- A cross member at the front of a food kiosk, on which three columns of collection lockers stand.
- Datum: the middle of its length, on its top face.
- It fits between two 304 posts whose inner faces are at ±600.5. Its front face stands 5 ahead of the posts' front plane.
- The lockers' floors lie on the top face. Each column takes two 4.2 tapping screws from above, at −245, −105, 64, 204, 373 and 513, on a line 15 behind the posts' front plane.
- The lockers reach 170 behind that plane, so their weight acts about 65 behind the screw line.
- The bowl dispenser's base is welded to the top face from −570 to −400. Its weight acts about 110 behind the screw line.
- Load: 240 N of lockers, 50 N of bowl dispenser and 100 N from a customer; take 400 N at mid-span.
- Locker doors swing out through openings in a front sheet, with 1 mm of gap under their hinge shoes, so sag must stay well below that. The sheet goes on after the lockers, and two M6 screws in 7 mm holes clamp each column to it.
- Washed from behind. 40 a year.

The weight hangs behind the rail, so it must resist twist as well as sag. An open angle would roll; a closed tube does not. I take 40 × 40 × 2 in 304, to weld to the posts and stand washing.

With 400 N at mid-span the moment is 120 N m, which gives 35 MPa and a sag of 1 mm, all the gap that the doors have. The real load is spread out: lockers and dispenser give 0.5 mm. That sag is there before the front sheet goes on, so centre its openings on the doors before its screws are tightened. From then on the sheet moves with the lockers, and a customer's 100 N, 0.26 mm more on the rail alone, does not close the gap. The twist, 28 N m, moves the lockers' rear edge by about 0.15 mm.

It is sawn to 1,201 and drilled before welding. The six holes are 3.3, the pilot for a 4.2 tapping screw in a 2 mm wall. They go through the top wall only, and they also vent the tube while its ends are welded shut.

The posts alone would not shut those ends. The rail stands 5 ahead of them, and their corners are rounded by 4, which would leave a slot about 4 mm wide at the front of each end, where wash water gets in. So each end has a 2 mm plate of 304, 35.5 × 35.5 with its corners rounded by 2, welded all round and dressed flush before the rail goes between the posts.

CAD program (CadQuery, mm):

```python
"""Locker rail. The origin is the middle of the tube, 20 below the brief's datum on the top face; x runs along the rail, and z points up."""

import cadquery as cq

WIDTH = 1300
SKIN = 1.5
STAND_OFF = 8
TUBE = 40
TUBE_WALL = 2
FRAME_X = WIDTH / 2 - SKIN - STAND_OFF
FRAME_FRONT = SKIN + STAND_OFF
ROOM_X = FRAME_X - TUBE
LOCKER_XS = (-175, 134, 443)
TAPPING_PILOT = 3.3
END_PLATE = 2  # thickness; cut 0.5 smaller than the tube's inside

CELL_SCREWS = [(side * 70, FRAME_FRONT + TUBE / 2) for side in (-1, 1)]
length = 2 * ROOM_X
wide = TUBE
high = TUBE
wall = TUBE_WALL
vents = [(x + a, 0) for x in LOCKER_XS for a, _ in CELL_SCREWS]

# the room inside the tube, between the end plates, with the weld round them
inside = (
    cq.Workplane("XY")
    .box(length - 2 * END_PLATE, wide - 2 * wall, high - 2 * wall)
    .edges("|X")
    .fillet(wall)
)

result = (
    cq.Workplane("XY")
    .box(length, wide, high)
    .edges("|X")
    .fillet(2 * wall)
    .cut(inside)
    .faces(">Z")
    .workplane(origin=(0, 0, 0))
    .pushPoints(vents)
    .hole(TAPPING_PILOT, wall + 1)
)
```
